This is the back half of a toy robot's loudspeaker box, 100,000 a year. It pins to the robot's back and carries the circuit board.

Datum: centre of the mounting face, z outward, in mm.

- Grid pins, 3.9 in diameter, enter at (24, -9) and (-24, -3). Collars are 4.7 x 0.75; beads of 4.6 catch 5.2 deep and need room behind. Children move the box, so offer holes along both ends, 6 apart. Each pin takes about 25 N.
- Board: 41.5 x 33.1 x 1, underside at z = 5. Its 2 mm screw holes are at (-7.5, -13) and (17.5, 13). It is bare below at (-17.5, -15), (7.5, -15), (18.6, -15) and (-17.5, 15.4).
- The front shell meets it at z = 6. Its sockets, 0.9 deep and 1.5 wide, span x = 21 to 22.05 at y = ±12, mirrored to the other end. Screws of 1.7 x 8 bite into it from z = 6 on.

Two jobs shape this shell: gripping pins at its ends and holding a board between them. I mould it in ABS as a tray of 54.8 x 36.8 mm, 6 mm deep, with a 1.2 mm floor.

Each end is a solid block with six holes at 6 mm pitch, counterbored for the pin's collar. Above 5.2 mm each hole widens to 4.64 mm and opens inward, so the bead can spring out and catch.

The middle is a room of 42 x 33.6 mm, which takes the board with about 0.25 mm around it. Two bosses and four 2 mm posts rise to z = 5 and bear the board at six places. The screw heads sink into 3.6 mm wells to z = 2.3, so the mounting face stays flat and an 8 mm screw reaches 4.3 mm into the front shell.

Four keys, 0.8 mm high, line up the shells. Everything draws along z, so a two-plate mould without slides makes it. Standing free, the post at (-17.5, 15.4) would leave a gap of only 0.34 mm to the long wall, and mould steel that thin and 3.8 mm high would soon break. So a web 1.6 mm wide, as high as the post, joins it to the wall; the steel beside the web is at least 0.74 mm thick.

The part in build123d (millimetres):

```python
"""Speaker base."""

import functools
import math
from build123d import *

PITCH = 6
HALF = PITCH / 2
DRAFT = 0.6
HOLE_D = 4
RELIEF_D, RELIEF_H = 4.8, 0.8
GRIP = PITCH - RELIEF_H  # a pin's bead catches this far down its hole
PIN_D = 3.9
BEAD_D = 4.6
SCREW_HOLE = 2
SCREW_WELL = 3.6
BOARD_T = 1
SOCKET_H = 6
LIP_H = 0.8
BOX_T, BOX_WALL, BOX_SCREW_Z = 12, 1.2, 2.3
BOX_BOARD_TOP = BOX_T - SOCKET_H  # the lead sockets on the board end flush with the front shell's outer face
BOX_BOARD_Z = BOX_BOARD_TOP - BOARD_T
SPEAKER = (54, 36)
SPEAKER_SWELL = 0.8
SPEAKER_SCREWS = [(-7.5, -13), (17.5, 13)]
SPEAKER_RESTS = [(-17.5, -15), (7.5, -15), (18.6, -15), (-17.5, 15.4)]
Z = Vector(0, 0, 1)
SIDES = (-1, 1)  # the negative side of an axis, then the positive


def on(axis, level=0):
    """The plane across an axis; sketches on it use the other two coordinates in the order x, y, z."""
    return {"x": Plane.YZ.offset(level), "y": Plane.XZ.offset(-level), "z": Plane.XY.offset(level)}[axis]


def span(width, middle=0):
    return middle - width / 2, middle + width / 2


def outline(plane, corners, r=0):
    """A polygon; a corner's third number is its own radius."""
    with BuildSketch(plane) as sketch:
        Polygon(*[c[:2] for c in corners], align=None)
        for u, v, radius, *_ in [(*c, r) for c in corners]:
            if radius:
                fillet(sketch.vertices().sort_by_distance((u, v, 0))[0], radius)
    return sketch.sketch


def rect(plane, u, v, r=0):
    return outline(plane, [(min(u), min(v)), (max(u), min(v)), (max(u), max(v)), (min(u), max(v))], r)


def discs(plane, d, *centres):
    with BuildSketch(plane) as sketch:
        with Locations(*(centres or [(0, 0)])):
            Circle(d / 2)
    return sketch.sketch


def pad(sketch, *levels, draft=DRAFT, mode=Mode.ADD):
    """Extrudes a sketch to each level, narrowing by the draft."""
    solids = []
    for face in sketch.faces():
        axis = Vector(*(abs(round(v)) for v in face.normal_at()))
        for level in levels:
            way = axis * (level - face.center().dot(axis))
            solid = Solid.extrude(face, way)
            if draft:
                sides = [f for f in solid.faces() if abs(f.normal_at().dot(axis)) < 0.5]
                solid = solid.draft(sides, Plane(face.center(), z_dir=way), draft)
            solids.append(solid)
    add(solids, mode=mode)


def pocket(sketch, *levels, draft=DRAFT):
    pad(sketch, *levels, draft=draft, mode=Mode.SUBTRACT)


def slab(x, y, z, mode=Mode.ADD):
    pad(rect(on("z", z[0]), x, y), z[1], draft=0, mode=mode)


def cut(x, y, z):
    slab(x, y, z, Mode.SUBTRACT)


def hole(sketch, level):
    pocket(sketch, level, draft=0)


def put(shape, *places, mode=Mode.ADD):
    with Locations(*places):
        add(shape, mode=mode)


@functools.cache
def pin_hole(near, far, draft):
    """The kit's pin hole, one pitch long, relieved for the pin's collar and bead."""
    with BuildPart() as tool:
        pad(discs(on("z"), HOLE_D + (0.1 if draft else 0)), PITCH, draft=draft)
        for mouth, floor in [(0, RELIEF_H)] * near + [(PITCH, GRIP)] * far:
            pad(discs(on("z", mouth), RELIEF_D), floor, draft=2 * draft)
    return tool.part


def pin_holes(way, mouths, near=True, far=True, draft=0):
    put(pin_hole(near, far, draft), *[Plane(m, z_dir=way).location for m in mouths], mode=Mode.SUBTRACT)


def row(count):
    return [PITCH * (k - (count - 1) / 2) for k in range(count)]


def box_room(size, level):
    return rect(on("z", level), span(size[0] - 2 * PITCH), span(size[1] - 2 * BOX_WALL), 0.6)


def box_keys(size, play, mode):
    """Four keys between the pin holes set the shells to each other."""
    for sx in SIDES:
        for sy in SIDES:
            key = rect(on("z", PITCH), span(2 + 2 * play, sx * (size[0] / 2 - PITCH)), span(1.4 + 2 * play, sy * (size[1] / 2 - PITCH)))
            pad(key, PITCH + LIP_H + 2 * play, draft=3, mode=mode)


def box_holes(size):
    return [(s * (size[0] / 2 - HALF), y) for s in SIDES for y in row(size[1] // PITCH)]


def box_base(size, screws=(), swell=0):
    """Starts the shell that takes the pins."""
    pad(rect(on("z", PITCH), span(size[0] + swell), span(size[1] + swell), 1), 0)
    box_keys(size, 0, Mode.ADD)
    pocket(box_room(size, PITCH + LIP_H), BOX_WALL)
    pin_holes(Z, [(x, y, 0) for x, y in box_holes(size)], far=False, draft=DRAFT)
    for x, y in box_holes(size):  # the room for each pin's bead opens inward
        hole(discs(on("z", GRIP), BEAD_D + 0.04, (x, y)), PITCH)
        cut((x, x - math.copysign(HALF + 0.5, x)), span(PIN_D - 0.3, y), (GRIP, PITCH))
    if screws:
        pad(discs(on("z", BOX_WALL), SCREW_WELL + 2, *screws), BOX_BOARD_Z)
        hole(discs(on("z"), SCREW_WELL, *screws), BOX_SCREW_Z)
        hole(discs(on("z"), SCREW_HOLE, *screws), BOX_BOARD_Z)


with BuildPart() as shell:
    box_base(SPEAKER, SPEAKER_SCREWS, SPEAKER_SWELL)
    pad(discs(on("z", BOX_WALL), 2, *SPEAKER_RESTS), BOX_BOARD_Z)
    x, y = SPEAKER_RESTS[-1]  # a web joins this post to the long wall, as mould steel between them would be too thin
    pad(rect(on("z", BOX_WALL), span(1.6, x), (y, SPEAKER[1] / 2)), BOX_BOARD_Z)

result = shell.part
```
